The nose cover of a delivery robot is fixed at each rear end by one M4 screw from outside, and this part gives that screw its thread, hanging from the 5 mm aluminium deck above. Measured down from the deck's underside and in from the cover's inner face, the screw sits 51 mm down; a trim strip takes up to 1.8 mm behind that face down to 21.5 mm, and the deck's edge is 3.5 mm in, with M4 threads for this part's fixing 19 mm in, 12 mm either side of the screw's line. A battery has to slide out past it: centred, its flank runs 10 mm behind the screw's axis, but it has 3 mm of play to each side in its box, and its top is 46 mm down; a 300 N knock on the cover brings about 75 N here, in or out, and 200 parts are needed a year.

The battery rules the shape. The leg is 40 mm wide at the top, for stiffness, but at that width it would stand 10 mm in the battery's way. Below 41 mm it narrows to a 12 mm tip, which leaves 4 mm to a centred pack and still keeps 3.5 mm of nylon on each side of the 5 mm hole for the threaded insert. A 16 mm tip would keep 5.5 mm there and pass a centred pack, but one that lies 3 mm forward in its box would catch it by about 1 mm on its way out. The 12 mm tip clears that pack too, by about 1 mm.

The leg is 10 mm thick at the screw. Above 36 mm its outer face steps back by 4 mm and so clears the trim strip. A 5.5 mm flange turns inward under the deck and takes two M4 screws from below.

The weakest place is the flange across its two holes, where an inward knock gives 75 x 51 / 151 = 25 MPa, about half of what PA12 bears. I print it from nylon powder on its side, so leg and flange bend along the layers. At 200 a year a mould wouldn't pay.

The part in CadQuery (millimetres):

```python
"""Side lug. The deck's underside lies on z = 218 and the cover's inner face on x = -267; outward is -x."""

import cadquery as cq

SIDES = (-1, 1)
HALF = 270  # half the width, and the radius of the nose
WALL = 3  # formed ABS covers
INNER = HALF - WALL
TRIM_LOW = 184
SKIRT_SCREW_Z = 167
SKIRT_LUG_W = 40
SKIRT_LUG_T = 10
LUG_FLANGE = 5.5
SKIRT_LUG_R = 243
SIDE_LUG_HOLES, SIDE_LUG_TIP = [(-248, s * 12) for s in SIDES], 12  # the battery passes the narrow tip, even if it lies forward in its box
TUBE = 40
RAIL_LOW = 178
DECK_LOW = RAIL_LOW + TUBE


def hanging_lug(face, foot, holes, heel_r=SKIRT_LUG_R - 5.5):
    """Screwed up to the deck; the leg's outer face lies face from the axis, and steps back behind the strips above the skirt."""
    back, heel, step, clear = SKIRT_LUG_T - face, -heel_r, TRIM_LOW - 2, 4 - INNER
    flange_low = DECK_LOW - LUG_FLANGE
    body = (
        cq.Workplane("XZ")
        .polyline([(-face, foot), (back, foot), (back, flange_low), (heel, flange_low), (heel, DECK_LOW), (-face, DECK_LOW)])
        .close()
        .extrude(SKIRT_LUG_W / 2, both=True)
        .edges("|Y")
        .edges(cq.selectors.NearestToPointSelector((back, 0, flange_low)))
        .fillet(1.5)
    )
    strips = cq.Workplane("XY", origin=(-HALF, -SKIRT_LUG_W, step)).box(
        HALF + clear, 2 * SKIRT_LUG_W, DECK_LOW - step, centered=False
    )
    screws = cq.Workplane("XY", origin=(0, 0, flange_low)).pushPoints(holes).circle(5 / 2).extrude(LUG_FLANGE)
    return body.cut(strips).cut(screws)


foot, shoulder = SKIRT_SCREW_Z - 9, SKIRT_SCREW_Z + 10
windows = (
    cq.Workplane("YZ", origin=(-HALF, 0, 0))
    .pushPoints([(s * (SKIRT_LUG_W + SIDE_LUG_TIP) / 2, shoulder - 30) for s in SIDES])
    .rect(SKIRT_LUG_W, 60)
    .extrude(HALF - SKIRT_LUG_R)
    .edges("|X")
    .fillet(3)
)
skirt_screw = cq.Workplane("YZ", origin=(-INNER, 0, SKIRT_SCREW_Z)).circle(5 / 2).extrude(SKIRT_LUG_T)

result = hanging_lug(INNER, foot, SIDE_LUG_HOLES).cut(windows).cut(skirt_screw)
```
